- One of four legs of a 124 kg spraying drone. It also carries a corner of the liquid tank through a brace.
- Datum: centre of the socket's top face, which lies against the deck; depths are measured down, distances outward.
- Top: an upright socket of 35.2 mm bore, 66 mm deep, with M6 cross bolts at 16 and 46 mm depth. The bolts lie square to the leg's outward direction.
- Brace clamp, 35 mm bore, centred at 308 mm depth and 111 mm out. Rear legs have a second one at 204 mm depth, 57 mm out.
- Rubber foot: centre at 517 mm depth and 220 mm out. Its socket has a 34.2 mm bore, and its floor is 18 mm up the leg from that centre.
- Worst load: 912 N upward at the foot, in a 3 g landing.
- Mud, fertiliser, pesticide.
- 16,000 a year; all four should be alike.

The upper end is upright and the lower points lie on a line that leans out by 27.5°, so one tube with one bend joins them without a weld.

The foot's load acts 220 mm outside the socket: 912 N × 220 mm = 201 N·m. A 35 × 1.5 mm tube has 1,268 mm³ and sees 158 MPa. With a 1 mm wall it would be 228 MPa, which leaves little below the 276 MPa at which 6061-T6 yields. The chosen wall keeps the leg at about 235 g.

The tube is bent in the softer T4 temper on a 105 mm radius, then aged to full strength and drilled. The bend starts about 2 mm below the socket, so the straight part fills the socket's full depth.

Both bolt holes go through the sides, on the neutral line of this bending, where they cost little strength. The leg is symmetrical about its plane, so it fits every corner. Anodising all over protects it, inside as well if a sheathed cathode wire runs through the bore; without one, the film thins out a few diameters in from each end.

The part in FreeCAD (millimetres):

```python
"""Leg. The origin is the knee, where the two straight axes meet, 94 below the brief's datum; z points up and x outward."""

import math
import FreeCAD as App
import Part
from FreeCAD import Vector

ROOT_Z = 573
DECK_T, DECK_GAP = 3, 72
FLOOR_Z = ROOT_Z - DECK_GAP / 2
BELLY_Z = FLOOR_Z - DECK_T
LEG_D = 35
LEG_WALL = 1.5
KNEE_Z = 440
KNEE_R = 105
LEG_LEAN = 27.5
FOOT_R = 17
FOOT_SEAT = 18
LEG_BOLTS = (16, 46)
Y = Vector(0, 1, 0)


def sin(angle):
    return math.sin(math.radians(angle))


def cos(angle):
    return math.cos(math.radians(angle))


def bent(points, radius, d, wall=0):
    """Tube or rod bent through its three points."""
    start, corner, end = points
    u = (start - corner).normalize()
    v = (end - corner).normalize()
    inward = (u + v).normalize()
    half = u.getAngle(v) / 2
    setback = radius / math.tan(half)
    bend_start = corner + u * setback
    bend_mid = corner + inward * (radius / math.sin(half) - radius)
    bend_end = corner + v * setback
    path = Part.Wire([
        Part.LineSegment(start, bend_start).toShape(),
        Part.Arc(bend_start, bend_mid, bend_end).toShape(),
        Part.LineSegment(bend_end, end).toShape(),
    ])

    def rod(r):
        profile = Part.Wire([Part.makeCircle(r, start, corner - start)])
        return path.makePipeShell([profile], True, False)

    solid = rod(d / 2)
    if wall:
        solid = solid.cut(rod(d / 2 - wall))
    return solid


SHIN = (KNEE_Z - FOOT_R) / cos(LEG_LEAN)
LEG_PATH = [
    Vector(0, 0, BELLY_Z - KNEE_Z),
    Vector(0, 0, 0),
    Vector((SHIN - FOOT_SEAT) * sin(LEG_LEAN), 0, -(SHIN - FOOT_SEAT) * cos(LEG_LEAN)),
]
LEG_HOLES = [Part.makeCylinder(6.4 / 2, 2 * LEG_D, Vector(0, -LEG_D, BELLY_Z - KNEE_Z - z), Y) for z in LEG_BOLTS]

result = bent(LEG_PATH, KNEE_R, LEG_D, LEG_WALL).cut(LEG_HOLES)
Part.show(result)
```
